Please design the front half of an android's rib cage. It gives the soft shoulder skin its shape, and its lower part is seen bare.

Heights are from the desk, y is rearward from the waist's axis. The body's outer surface exists as a digital sculpt; the skin on top is 2.8 mm thick and ends in front at height 367. The bare part should run down to about 260, where the open waist begins. Two posts, 12 mm square, stand at x ±49 with their front faces at y −54, and have M3 threads at 356 and 420. The back half meets this one at y 5. The arms pass out at x ±128, between y −41 and 42 and from height 362 to 448. The neck comes up through the top and nods on a joint at y −48, height 528. It has to bear a visitor's hand, 20 N. One a year.

Since the surface already exists as data and only one shell is wanted, I sinter it from PA12. A laminate would need a mould that is used once.

The outside is the sculpt moved in by 2.8 mm, so the skin lies at its true place. The collar bones, the cords of the neck and the loose flaps at the sides are left to the skin: there it stands off the shell, by up to 2.6 mm at the collar bones. The wall is 2.4 mm. The rear edge stops 0.1 mm short of the joint plane, and so does the back half's. Sintered nylon is only true to about 0.3 mm, so this gap of 0.2 mm can close: try the halves together before the skin goes on, and where they fight each other, sand this edge back. In front of the neck the top edge dips to 478. The lower edge is a gentle curve with its lowest points at 260, and each side is notched for the arm, with 22 mm corners.

Four bosses, 12 mm across, reach back to the posts' faces, so the screws clamp solid nylon and don't bend the wall. The upper two screws are hidden by the skin, so their heads sit deep in 6.4 mm wells with 5 mm of boss under them, and short screws do. The lower two show. There the boss under the head is 28 mm long, which brings the head about flush with the chest.

The model, in CadQuery:

```python
"""Chest shell."""

import math
import cadquery as cq

SKIN, SHELL = 2.8, 2.4  # walls of the skin and of the shell
TRUNK_ROWS = [(190, 116, -72, 70, 2.6), (260, 119, -76, 74, 2.6), (310, 123, -82, 79, 2.6), (360, 127, -86, 83, 2.7), (400, 136, -81, 82, 2.7), (430, 151, -72, 77, 2.6),
              (450, 160, -64, 70, 2.4), (465, 156, -58, 63, 2.2), (480, 136, -53, 54, 2.1), (500, 103, -50, 41, 2), (520, 69, -52, 23, 2), (540, 38, -56, 0, 2), (590, 10, -56, -40, 2)]
NECK_ROWS = [(190, -10, 20, 20), (420, -14, 36, 36), (465, -24, 46, 46), (500, -37, 46, 47), (530, -46, 46, 46), (545, -48, 46, 46), (590, -48, 46, 46)]
FILLET_ROWS = [(340, 2), (385, 3.5), (430, 6), (500, 6), (545, 1.5)]
BUST = (66, 299, 48, 47, 20)  # x, z, width, height, how far forward
CHEST_RELIEF = [((0, 467), (0, 476), 11, -3), ((55, 483), (85, 481), 12, -1.5)]
SHELL_EDGE = [(0, 273), (24, 270), (48, 263), (72, 260), (96, 263), (114, 269), (140, 277)]  # x, z
CLEARANCE = {3: 3.4, 4: 4.5, 5: 5.5}
POST_W, POSTS = 12, [(x, y) for x in (-49, 49) for y in (-48, 56)]
SHELL_SCREW_Z = (356, 420)
ARM_HOLE, ARM_NOTCH = 128, (-41, 42, 362, 448, 22)  # the shells end here, and are notched under the arm, square to their wall: from and to in y and z, corner radius
SHELL_SPLIT = 5


def last_below(values, at):
    """The index of the last of the rising values that is not above that place."""
    return sum(v <= at for v in values) - 1


def smooth(rows, at):
    """The row at that place, on curves through the given rows that never overshoot them."""
    k = min(max(last_below([r[0] for r in rows], at), 0), len(rows) - 2)
    h = rows[k + 1][0] - rows[k][0]
    t, out = min(max((at - rows[k][0]) / h, 0), 1), []
    for i in range(1, len(rows[0])):
        a, b, c = ((rows[j + 1][i] - rows[j][i]) / (rows[j + 1][0] - rows[j][0]) for j in (max(k - 1, 0), k, min(k + 1, len(rows) - 2)))
        p, q = (2 * u * b / (u + b) if u * b > 0 else 0 for u in (a, c))
        out.append((1 + 2 * t) * (1 - t) ** 2 * rows[k][i] + t * (1 - t) ** 2 * h * p + t * t * (3 - 2 * t) * rows[k + 1][i] + t * t * (t - 1) * h * q)
    return out


def stations(*runs):
    """Places from the first value on: (step, up to), (step, up to), ..."""
    out = [runs[0]]
    for step, end in runs[1:]:
        start, count = out[-1], round((end - out[-1]) / step)
        out += [start + (end - start) * (k + 1) / count for k in range(count)]
    return out


def ridge(x, z, a, b, width, amount):
    t = min(max(((abs(x) - a[0]) * (b[0] - a[0]) + (z - a[1]) * (b[1] - a[1])) / math.dist(a, b) ** 2, 0), 1)
    return amount * math.exp(-(math.dist((abs(x), z), (a[0] + t * (b[0] - a[0]), a[1] + t * (b[1] - a[1]))) / width) ** 2)


def trunk_lobes(z):
    """The trunk's section as lobes: y, half width, half depth, fullness."""
    half, front, back, n = smooth(TRUNK_ROWS, z)
    return [((front + back) / 2, half, (back - front) / 2, n), (*smooth(NECK_ROWS, z), 2)]


def trunk_gap(x, y, lobes, radius):
    """About how far a point lies outside the trunk; its lobes run into each other with fillets."""
    total = 0
    for y0, half, deep, n in lobes:
        u, v = abs(x) / half + 1e-6, abs(y - y0) / deep + 1e-6
        size = (u ** n + v ** n) ** (1 / n)
        total += math.exp(-(size - 1) * size ** (n - 1) / math.hypot(u ** (n - 1) / half, v ** (n - 1) / deep) / radius)
    return -radius * math.log(total + 1e-99)


def chest_relief(x, z):
    """How far the chest stands forward: the bust and the hollows."""
    x0, z0, width, height, amount = BUST
    bust = amount * math.exp(-(((abs(x) - x0) / width) ** 2 + ((z - z0) / height) ** 2) ** 1.3)
    return bust + sum(ridge(x, z, *r) for r in CHEST_RELIEF)


def trunk_row(z, count):
    """Half of the outline, from the breastbone round to the spine, in even steps."""
    lobes, radius = trunk_lobes(z), smooth(FILLET_ROWS, z)[0]
    gap = lambda x, y: trunk_gap(x, y, lobes, radius)
    p, line, step = [0, -130], [], 2
    while len(line) < 3 or p[0] > 0:
        for _ in range(2 if line else 12):
            g = gap(*p)
            u, v = (gap(p[0] + 0.01, p[1]) - g) * 100 * bool(line), (gap(p[0], p[1] + 0.01) - g) * 100
            p = [p[0] - g * u / (u * u + v * v), p[1] - g * v / (u * u + v * v)]
        way = math.hypot(u, v)
        line.append(cq.Vector(p[0], p[1] - chest_relief(p[0], z) * min(max(-p[1] / 30 - 0.7, 0), 1), z))
        p = [p[0] - step * v / way, p[1] + step * u / way]
    line.append(cq.Vector(0, line[-1].y, z))
    run = [0]
    for a, b in zip(line, line[1:]):
        run.append(run[-1] + (b - a).Length)
    out = []
    for k in range(count):
        s = run[-1] * k / count
        i = last_below(run, s)
        out.append(line[i] + (line[i + 1] - line[i]) * ((s - run[i]) / (run[i + 1] - run[i])))
    return out + line[-1:]


def trunk_grid():
    rows = [trunk_row(z, 40) for z in stations(235, (8, 440), (5, 520))]
    return [[cq.Vector(-p.x, p.y, p.z) for p in row[:0:-1]] + row for row in rows]


def inset(grid, wall):
    """The grid of a closed form, moved inward by a wall; its end rows stay flat."""
    out, last = [], len(grid) - 1
    for i, row in enumerate(grid):
        ring, moved = row[:-1], []
        for j, p in enumerate(ring):
            up = grid[min(i + 1, last)][j] - grid[max(i - 1, 0)][j]
            moved.append(p - (ring[(j + 1) % len(ring)] - ring[j - 1]).cross(up).normalized() * wall)
        if i in (0, last):
            level = sum(p.z for p in moved) / len(moved)
            moved = [cq.Vector(p.x, p.y, level) for p in moved]
        out.append(moved + moved[:1])
    return out


def line_of(row):
    """The cubic B-spline that has the row as its poles, drawn through its knots."""
    knots = [(a + b * 4 + c) * (1 / 6) for a, b, c in zip(row[1:], row[2:], row[3:-1])]
    knots[0] = row[1] * (1 / 4) + row[2] * (7 / 12) + row[3] * (1 / 6)
    knots[-1] = row[-2] * (1 / 4) + row[-3] * (7 / 12) + row[-4] * (1 / 6)
    knots = [row[0]] + knots + [row[-1]]
    tangents = [(row[1] - row[0]) * 3, (row[-1] - row[-2]) * 3]
    edge = cq.Edge.makeSpline(knots, tangents=tangents, parameters=[float(k) for k in range(len(knots))], scale=False)
    return cq.Wire.assembleEdges([edge])


def form(grid):
    """The solid inside a grid whose rows are rings."""
    return cq.Workplane(obj=cq.Solid.makeLoft([line_of(row) for row in grid]))


def both(half):
    """A whole outline from its right half."""
    return half + [(-u, v) for u, v in half[::-1] if u]


def bosses(spots, d, start, end):
    """Round bars at x, z, running forward from one y to another."""
    return cq.Workplane("XZ", origin=(0, start, 0)).pushPoints(spots).circle(d / 2).extrude(start - end)


post = POST_W / 2 - min(y for _, y in POSTS)
spots = [(x, z) for x in (POSTS[0][0], POSTS[-1][0]) for z in SHELL_SCREW_Z]

edge = [(-x, z) for x, z in SHELL_EDGE[:0:-1]] + SHELL_EDGE
side = [edge[-1], (140, 340), (ARM_HOLE, 355), (ARM_HOLE, 470), (62, 502), (40, 478)]
keep = cq.Workplane("XZ", origin=(0, SHELL_SPLIT - 0.1, 0)).moveTo(*edge[0]).spline(edge[1:], includeCurrent=True)
for x, z in both(side)[1:-1]:
    keep = keep.lineTo(x, z)
keep = keep.close().extrude(130)

y0, y1, z0, z1, radius = ARM_NOTCH
notch = cq.Workplane("XY").box(40, y1 - y0, z1 - z0).edges("|X").fillet(radius)
for s in (-1, 1):
    keep = keep.cut(notch.translate((s * ARM_HOLE, (y0 + y1) / 2, (z0 + z1) / 2)))

grid = trunk_grid()
studs = bosses(spots, 12, -post, -120).intersect(form(inset(grid, SKIN + SHELL / 2)))
part = (
    form(inset(grid, SKIN))
    .intersect(keep)
    .cut(form(inset(grid, SKIN + SHELL)))
    .union(studs)
    .cut(bosses(spots, CLEARANCE[3], -post, -120))
)
for x, z in spots:
    grip = 28 if z == SHELL_SCREW_Z[0] else 5  # the length of boss under the screw's head; the two in the bare chest lie flush
    part = part.cut(bosses([(x, z)], 6.4, -post - grip, -120))

result = part
```
